Each side broom of a sweeper hangs under a 3 mm steel deck as a unit that is built on the bench and then lifted into place from below. This piece is the unit's top. Datum: the unit's middle plane and the front ends of its cheeks.

Two upright cheeks, 5 mm thick and 135 mm long, are welded to it, with their inner faces 84 mm apart and their top edges against the deck. The broom's arm and lifting gear fill the space between them, so no tool gets in there. The deck can be drilled anywhere above the unit, and its upper side is open for a screwdriver.

When the broom catches on a kerb, the wheels can push with 690 N at ground level, 292 mm below the deck and up to 245 mm ahead of the cheeks, in any direction. It gets wet and dirty. 400 a year.

Screws have to come from above and find their threads here, since nobody can hold a nut between the cheeks. So the mount is a plain 5 mm plate of S235, 84 × 135 mm, with four tapped M5 holes. It fills the gap between the cheeks and is welded along both.

The holes are 48 mm apart across the unit and 105 mm along it. The worst push is sideways: 690 N × 292 mm = 201 N·m, which the 48 mm spacing turns into 4.2 kN on two screws, 2.1 kN each. The same push twists the unit with 690 N × 312 mm = 215 N·m, which adds about 1.1 kN of shear on the worst screw. M5 screws in 5 mm of steel carry both.

The plate bends between screws and cheek, over 18 mm. The screws stand 15 mm from its ends, so their pull spreads over only some 66 mm of its length, a section of 275 mm³. The 4.2 kN is more than they feel: the unit tips over the far cheek's outer edge, 71 mm from the pulling screws, which makes 201 N·m / 71 mm = 2.84 kN on the two. That gives 2,840 × 18 / 275 = 186 MPa, against a yield of 235. It is laser-cut flat and coated with the cheeks.

The model, in CadQuery:

```python
"""Brush mount. x runs across from the unit's middle plane, y rearward from 241 ahead of the cheeks' front ends, z up from the ground."""

import cadquery as cq

SHEET = 3
PLATE = 5
FRONT_DECK_Z = 295
ARM_HALF = 38
ARM_GAP = 4
BRUSH_BRACKET_Y = (241, 376)
LEG_X = ARM_HALF + ARM_GAP

BRUSH_BRACKET_SEATS = [(x, y) for x in (-24, 24) for y in (BRUSH_BRACKET_Y[0] + 15, BRUSH_BRACKET_Y[1] - 15)]

mount = (
    cq.Workplane("XY", origin=(0, 0, FRONT_DECK_Z - SHEET - PLATE))
    .moveTo(0, sum(BRUSH_BRACKET_Y) / 2)
    .rect(2 * LEG_X, BRUSH_BRACKET_Y[1] - BRUSH_BRACKET_Y[0])
    .extrude(PLATE)
    .faces(">Z")
    .workplane(origin=(0, 0, 0))
    .pushPoints(BRUSH_BRACKET_SEATS)
    .hole(5)
)

result = mount
```
